A push button on top of a ratchet wrench frees the socket. Design the pin that does it, button included. Everything below is measured up from the end face of the drive square, on its axis.

The pin drops in from above through a 24 mm counterbore (floor at 48 mm, rim at 54.5 mm), a 14 mm spring bore (floor at 33 mm) and a 7.5 mm bore. That bore opens into a 9.4 mm counterbore below 4.8 mm. A spring, 13 mm outside, stands on the 33 mm floor and should be 19 mm long at rest.

A 7 mm ball sits in a side hole at 11 mm. At rest the pin must hold the ball's centre 7.2 mm off axis; after a 4 mm press it must let it in to 5.8 mm, and then drive it out again. The pin must never come out. It sees gloved thumbs, about 22 N of spring force, rain and grit. Quantity: 6,000 a year.

The ball can face any side if the pin is round all over, so it needs no key. That also suits heading from wire, with only the waist and tip turned.

The stem is 7.35 mm, which puts the resting ball 7.2 mm off axis. Above that contact a 30° cone leads to a 4.6 mm waist. Pressing 4 mm brings the waist to the ball; on release the cone pushes the ball out. The 23.6 mm button has its underside at 52 mm, which gives the 19 mm spring length and meets the counterbore's floor after 4 mm.

For retention the tip is hollow, 5.7 mm inside, and is rolled out at assembly to a 9 mm rim. The rim is too big for the 7.5 mm bore and moves freely in the counterbore.

The stem must resist the ball while the tip must still bend. I use C10C, case-hardened but with no case on the tip: its low carbon leaves the tip soft. Except for the tip, the pin is chromed against rust.

The part in FreeCAD (millimetres):

```python
"""Release pin. z = 0 lies 37.5 mm above the end face of the drive square, z up toward the button."""

import math
import FreeCAD as App
import Part
from FreeCAD import Vector

PLAY = 0.1
SQUARE = 19
SQUARE_L = 21
SHOULDER_Z = -16.5
BALL_D, BALL_Z = 7, SHOULDER_Z - 10
BUTTON_D, BUTTON_Z, BUTTON_T = 24, 19.5, 5
PIN_D = 7.5
PRESS = 4
SHELF = 0.6
RAMP = 30
TIP_BORE = 5.7
TIP_DEPTH = 2.5
RIM_D = 9
RIM_T = 0.8
SQUARE_END = SHOULDER_Z - SQUARE_L
PIN_R, PIN_END = (PIN_D - 1.5 * PLAY) / 2, SQUARE_END + PRESS
BALL_Y = PIN_R + BALL_D / 2
BALL_SINK = BALL_Y + (BALL_D - SQUARE) / 2 + 2 * PLAY
PIN_WAIST = [(PIN_R, BALL_Z + SHELF), (PIN_R - BALL_SINK, BALL_Z + SHELF + BALL_SINK / math.tan(math.radians(RAMP))),
             (PIN_R - BALL_SINK, BALL_Z + PRESS + BALL_D / 4), (PIN_R, BALL_Z + PRESS + BALL_D / 4 + BALL_SINK)]

button, under = BUTTON_D / 2 - 2 * PLAY, BUTTON_Z - BUTTON_T

# The stem holds the socket ball out, and its waist lets it sink; hollow tip with its rim
profile = [
    (0, PIN_END + TIP_DEPTH),
    (TIP_BORE / 2, PIN_END + TIP_DEPTH),
    (TIP_BORE / 2, PIN_END),
    (RIM_D / 2, PIN_END),
    (RIM_D / 2, PIN_END + RIM_T),
    (PIN_R, PIN_END + RIM_T),
    *PIN_WAIST,
    (PIN_R, under),
    (button, under),
    (button, BUTTON_Z),
    (0, BUTTON_Z),
]
wire = Part.makePolygon([Vector(r, 0, z) for r, z in profile + profile[:1]])
pin = Part.Face(wire).revolve(Vector(0, 0, 0), Vector(0, 0, 1), 360)
pin = pin.makeFillet(1.5, [e for e in pin.Edges if e.BoundBox.ZMin > BUTTON_Z - 0.1])
pin = pin.makeFillet(0.5, [
    e for e in pin.Edges
    if e.BoundBox.ZMin > under - 0.1 and e.BoundBox.ZMax < under + 0.1
])

result = pin
Part.show(result)
```
